Each driven wheel of an indoor vehicle stands outside the body and needs a cover that keeps feet and clothes off it; 80 are made a year. Take the axle as origin, with depth measured outward from the wheel's inner face: the wheel is 200 mm in diameter and 44 wide, and rises and falls 13 mm. The body's side leans out toward the floor, to 5.4 mm short of the wheel's inner face. Three M8 stand-offs end at a depth of 79 mm, one 162 mm above the axle and two 122 mm above it, 78 mm ahead and behind. The cover may reach 95 mm outward with its screws, must let the wheel touch the floor, and gets knocked by trolleys.

A large hollow cover at 80 a year suits vacuum forming, whose tool is cheap. ABS, 3 mm thick, takes knocks.

The shape is a shallow drum, 338 mm across, that narrows as a cone to a 226 mm face. Its rim leans about 3.7° and its corners have a 14 mm radius, so the sheet draws evenly and leaves the tool. Forming stretches the sheet to about 1.6 times its area, so it must start 5 mm thick to leave about 3 mm in the walls and 2.7 mm in the face.

The router cuts a round notch of 232 mm about the axle. Its 16 mm of room takes the wheel's 13 mm of travel. The notch ends 5 mm beyond the tyre's outer side, so the cone still hangs in front of the wheel, about 39 mm above the floor. Ahead of and behind the wheel the notch is open to 60 mm or more above the floor, so the formed drum alone would let a shoe reach the tyre. A stiff skirt closes it, upright and down to 20 mm above the floor: a strip of the same 5 mm ABS, bent hot to a U round the wheel, 5 mm clear of the tyre's outer side and 22 mm clear ahead and behind. Its top edge is bevelled to fit the pod's outside, and bonded there with a gap-filling acrylic adhesive along a seam 7 mm wide. Rubber would fold back under a shoe. When the wheel rises its 13 mm, 7 mm are left under the skirt.

Three 11.5 mm holes take steel sleeves as thick as the face, which carry the M8 screws' clamping force past the plastic. The pod is symmetric, so one form serves both sides.

The part in OpenSCAD (millimetres):

```openscad
/* Pod. The origin is the middle of its rim, 89 above the axle and 5 inward of the wheel's inner face; y looks up and z outward.
The constants count heights from the floor, and depths from the vehicle's middle. */

$fn = 240;
eps = 0.01;

WHEEL_D = 200;
WHEEL_X = 334;
WHEEL_WIDE = 44;
POD_D = 338;
POD_Z = 189;
POD_IN = 329;
POD_STEP = 368;
POD_OUT = 416;
POD_FACE = 226;
POD_WALL = 3;
POD_THINNING = 0.3;
POD_STUDS = [[0, 262], [-78, 222], [78, 222]];

AXLE_Z = WHEEL_D / 2;

POD_WHEEL = [0, AXLE_Z - POD_Z];
POD_SLEEVE_D = 11;  // takes the screw's preload off the plastic
POD_NOTCH = [WHEEL_D + 32, WHEEL_X + WHEEL_WIDE + 5 - POD_IN];  // diameter, depth
POD_SKIRT = [127, 5, 20];  // half its length, its thickness, and its height above the floor, which keeps a shoe off the tyre

function xy(p) = [p[0], p[1]];
function unit(v) = v / norm(v);

// The arc of radius r that rounds corner b between its neighbours a and c.
function arc(a, b, c, r, steps = 24) =
    let (u = unit(a - b), v = unit(c - b),
         half = acos(u * v) / 2,
         centre = b + unit(u + v) * r / sin(half),
         start = b + u * r / tan(half) - centre,
         from = atan2(start[1], start[0]),
         turn = sign(cross(-u, v)) * (180 - 2 * half))
    [for (i = [0 : steps]) let (t = from + turn * i / steps) centre + r * [cos(t), sin(t)]];

// A closed outline; a corner's third number is its radius.
module outline(corners) {
    n = len(corners);
    polygon([
        for (i = [0 : n - 1])
            let (p = corners[i])
            each len(p) > 2
                ? arc(xy(corners[(i + n - 1) % n]), xy(p), xy(corners[(i + 1) % n]), p[2])
                : [p]
    ]);
}

// z = 0 is the pod's rim, and the wheel lies toward -y.
module pod_body(wall = 0, below = 0) {
    step = POD_STEP - POD_IN;
    high = POD_OUT - POD_IN;
    rotate_extrude()
        outline([
            [0, -below],
            [POD_D / 2 - wall, -below],
            [(POD_D - 5) / 2 - wall, step - 0.4 * wall, 14 - wall],
            [(POD_FACE - 0.83 * wall) / 2, high - wall, 14 - wall],
            [0, high - wall]
        ]);
}

// A strip bent round the wheel, seen from above: (x, z).
module skirt_section() {
    half = POD_SKIRT[0];
    t = POD_SKIRT[1];
    deep = POD_NOTCH[1];
    outline([
        [half, 0], [half, deep + t, 2 * t], [-half, deep + t, 2 * t], [-half, 0],
        [t - half, 0], [t - half, deep, t], [half - t, deep, t], [half - t, 0]
    ]);
}

difference() {
    union() {
        pod_body();
        // the next cut trims it to the pod's wall
        rotate([90, 0, 0])
            linear_extrude(height = POD_Z - POD_SKIRT[2])
                skirt_section();
    }

    pod_body(POD_WALL, eps);

    translate([0, 0, POD_OUT - POD_IN - POD_THINNING])
        cylinder(d = POD_D, h = POD_THINNING + 1);

    translate([POD_WHEEL[0], POD_WHEEL[1], -eps])
        cylinder(d = POD_NOTCH[0], h = POD_NOTCH[1] + eps);

    for (s = POD_STUDS)
        translate([s[0], s[1] - POD_Z, 60])
            cylinder(d = POD_SLEEVE_D + 0.5, h = 50);
}
```
